- Gives an M10 x 1.5 pressure screw its thread in an aluminium crossbar. The user resets the screw for each size of mug.
- Crossbar: 12 mm thick, with a reamed 14 mm bore. Its front face is flat to 9 mm from the axis, but for a groove 1 mm wide across the middle.
- Thrust: up to 1,600 N, pushing the screw backward.
- In front, a thin M10 jam nut, 16 mm across flats, locks against this part. At the reference setting its rear face stands 9 mm ahead of the crossbar, and the screw must still back off at least 6 mm.
- Behind, the hub of the screw's knob stands 55 mm from the crossbar's middle and must be able to come forward at least 35 mm, where this part may stop it.
- The part must not turn with the screw.
- Dry and warm; 2,000 a year.

Aluminium threads would wear under a screw that is turned so often, so the thread gets its own steel. Free-cutting 11SMnPb30 is turned, tapped and parted off from bar, then nickel plated.

The thrust goes backward, so the collar sits in front and bears on the crossbar. At 17 mm across it has about 70 mm² of seat: 1,600/70 = 23 MPa, easy for aluminium. It is only 2 mm thick, which leaves the screw 7 mm to back off before the jam nut meets it.

The barrel runs 9 mm out behind the crossbar. With the collar that makes 23 mm of thread, more than two screw diameters, to guide the long screw. The knob can still come 40 mm forward.

The seat is 0.02 mm over the bore and knurled, so it can't turn. Both ends are chamfered by 0.5 mm.

The part in CadQuery (millimetres):

```python
"""Bush."""

import cadquery as cq

CROSS_T = 12
BUSH_D, BUSH_PRESS, BUSH_BACK = 14, 0.02, 15  # the seat is knurled where it lies in the crossbar
COLLAR_D = 17
COLLAR_T = 2
SCREW_D = 10

collar = cq.Workplane("XY", origin=(0, 0, CROSS_T / 2)).circle(COLLAR_D / 2).extrude(COLLAR_T)
seat = (
    cq.Workplane("XY", origin=(0, 0, CROSS_T / 2))
    .circle((BUSH_D + BUSH_PRESS) / 2)
    .extrude(-(BUSH_BACK + CROSS_T / 2))
)

bush = (
    collar.union(seat)
    .faces("<Z or >Z")
    .edges()
    .chamfer(0.5)
    .faces(">Z")
    .workplane(origin=(0, 0, 0))
    .hole(SCREW_D)
)

result = bush
```
